A sprung pawl bars a switch handle until the box's door is shut. The door needs a projection that pushes the pawl clear. 3,000 a year.

Measured from the box's left wall (x), floor (height) and back (depth):
- Door's inner face, shut: depth 126. The piece is welded there.
- Door's hinge pin, upright: x -4.5, depth 107.
- Pawl: 3 thick, x 215.2 to 218.2, with a rounded end at height about 216. It must be pushed back to depth 78.6, against about 30 N.
- It is reached through a window in a case front at depth 83: x 208 to 220.5, height 209.5 to 222.5.
- A 14 wide, 6 thick sponge gasket is stuck to the door from x = 211.9 to 225.9, after welding. The box wall's edge presses it at x 222.5 to 224; nothing hard may lie under that line.

The pawl lies behind the gasket strip, so a straight post would pierce the seal. The finger is a C instead: its riser stands at x 209 to 211.5, just inside the strip, and its nose turns outward over the pawl.

The foot turns outward too and is covered by the gasket. It ends at x = 222, 0.5 mm short of the line where the wall presses. The sponge has to bridge that step, which needs a leak test.

The nose reaches 47.4 mm from the door, which sets the pawl at depth 78.6. At 9 mm wide it has 2 mm above and below in the window.

Sideways it is too tight. The door swings about its pin, so the nose enters the window further out than where it comes to rest: its tip passes at x = 220.36, only 0.14 mm from the window's edge at 220.5. Play in the hinge or a weld slightly off will make it strike the case. Before the finger is made, the nose must be shortened by 1 mm, to end at x = 218.85. That leaves 1.1 mm and still covers the pawl.

Strength is easy: 30 N on a 6.5 mm arm gives about 21 MPa in a 9 x 2.5 mm section. The thickness is there for stiffness and handling. Laser and two bends make it; S355 welds well.

The model, in OpenSCAD, which still has the nose at its old length, not yet shortened:

```openscad
// Door finger. The origin is on the door's inner face, at x = 209 and height 216 in the box;
// x points away from the box's left wall and z into the box.

$fn = 96;

DEPTH = 122;
GASKET_T = 6;
SQUEEZE = 2;
DOOR = DEPTH + GASKET_T - SQUEEZE;  // depth of the shut door's inner face
FINGER_T = 2.5;
AXIS_DEPTH = 39;
PAWL_AT = [34, -22];
PAWL_PAD = [43, -41];
PAWL_LIFT = 10;

t = FINGER_T;
arm = PAWL_PAD - [4, 0] - PAWL_AT;
pressed_x = PAWL_AT.x + arm.x * cos(PAWL_LIFT) + arm.y * sin(PAWL_LIFT);

width = 9;
inner_r = 1.5 * t;
outer_r = inner_r + t;
web = DOOR - AXIS_DEPTH - pressed_x - 4 - 5 * t;  // straight length between the bends
height = web + 2 * outer_r;
foot_x = 13;
tip_x = outer_r + 4.6;

// Points on an arc about c, from angle a0 to a1.
function arc(c, r, a0, a1, n = $fn / 4) =
    [for (i = [0:n]) let (a = a0 + (a1 - a0) * i / n) c + r * [cos(a), sin(a)]];

module profile() {
    low = [outer_r, outer_r];
    high = [outer_r, outer_r + web];
    polygon(concat(
        [[foot_x, t], [foot_x, 0]],
        arc(low, outer_r, 270, 180),
        arc(high, outer_r, 180, 90),
        [[tip_x, height], [tip_x, height - t]],
        arc(high, inner_r, 90, 180),
        arc(low, inner_r, 180, 270)
    ));
}

// lifts the pawl as the door shuts
rotate([90, 0, 0])
    linear_extrude(width, center = true)
        profile();
```
